Please design the piece that carries the front bearing of an ammeter's staff. Datum: the tops of two plastic pillars, centred at x = ±12, with the staff's axis at the origin and y upward.

The pillars have pegs 1.4 mm across and 1.2 high at x = ±14.2, and holes for 2.2 mm screws at ±10.6. The bearing is an M2 × 0.4 screw, 4 long, on the axis; it is set for end play and then locked by a nut and washer.

A zero lever, 0.4 thick with a 3.3 eye, must turn about the same axis on your part's front, with 0.5 left above it for a wave washer. Its tab passes down at y = 4.26.

The pointer's riser, 0.9 wide at radius 7.25 to 7.75, must be stopped 51° either side of upright. The dial lies at your level: its opening has radius 8.8, with a gap 33.4 wide below y = 4.4. 20,000 a year, non-magnetic.

Brass C260 is non-magnetic, taps cleanly and draws well, so one progressive die can make the whole part from 1.2 strip.

The centre is extruded into a collar, 3.2 across and 0.9 high. It does three jobs:

- It lengthens the M2 thread from 1.2 to 2.1, over five pitches.
- It is the journal for the lever's 3.3 eye.
- Its height less the 0.4 lever leaves the 0.5 for the wave washer, so the lock nut's washer seats on the collar and does not jam the lever.

The bar is 32.4 long, 0.5 inside the dial's gap at each end, and 6 wide, which leaves the lever's tab 1.26 clear.

Two horns grow from the upper edge. Their stopping edges lie parallel to the pointer at ±51°, offset by half its width, so the riser meets them flat. They end at radius 8.5, short of the dial. Holes of 1.5 locate on the pegs, and 2.5 holes clear the screws.

The part in CadQuery (millimetres):

```python
"""Bridge. The pillars' tops lie at z = 5.7, and z points to the front."""

import cadquery as cq

SWEEP, OVERRUN = 90, 6
CLEAR_D = 2.5
BRIDGE_L, BRIDGE_W, BRIDGE_T, BRIDGE_Z = 32.4, 6, 1.2, 5.7
BRIDGE_SCREW_X = 10.6
DOWEL_X = 14.2
DOWEL_HOLE_D = 1.5
HORN_R = 8.5
JEWEL_D = 2
COLLAR_D = JEWEL_D + BRIDGE_T
COLLAR_H = 0.9
POINTER_W = 0.9


def pair(x, y=0):
    return [(-x, y), (x, y)]


def bridge_blank():
    stop = SWEEP / 2 + OVERRUN
    horn = (  # the pointer's riser stops against its edge
        cq.Workplane("XY")
        .polyline([(POINTER_W / 2, 4), (4, HORN_R - 1), (POINTER_W / 2, HORN_R)])
        .close()
        .extrude(BRIDGE_T)
        .rotate((0, 0, 0), (0, 0, 1), -stop)
    )
    return (
        cq.Workplane("XY")
        .box(BRIDGE_L, BRIDGE_W, BRIDGE_T, centered=(True, True, False))
        .union(horn)
        .union(horn.mirror("YZ"))
        .edges("|Z")
        .fillet(0.5)
    )


bridge = (
    bridge_blank()
    .translate((0, 0, BRIDGE_Z))
    .faces(">Z")
    .workplane(origin=(0, 0, 0))
    .pushPoints(pair(BRIDGE_SCREW_X))
    .hole(CLEAR_D)
    .faces(">Z")
    .workplane(origin=(0, 0, 0))
    .pushPoints(pair(DOWEL_X))
    .hole(DOWEL_HOLE_D)
    .faces(">Z")
    .workplane(origin=(0, 0, 0))
    .circle(COLLAR_D / 2)
    .extrude(COLLAR_H)  # extruded and tapped; the zero lever turns on it
    .faces(">Z")
    .workplane(origin=(0, 0, 0))
    .hole(JEWEL_D)
)

result = bridge
```
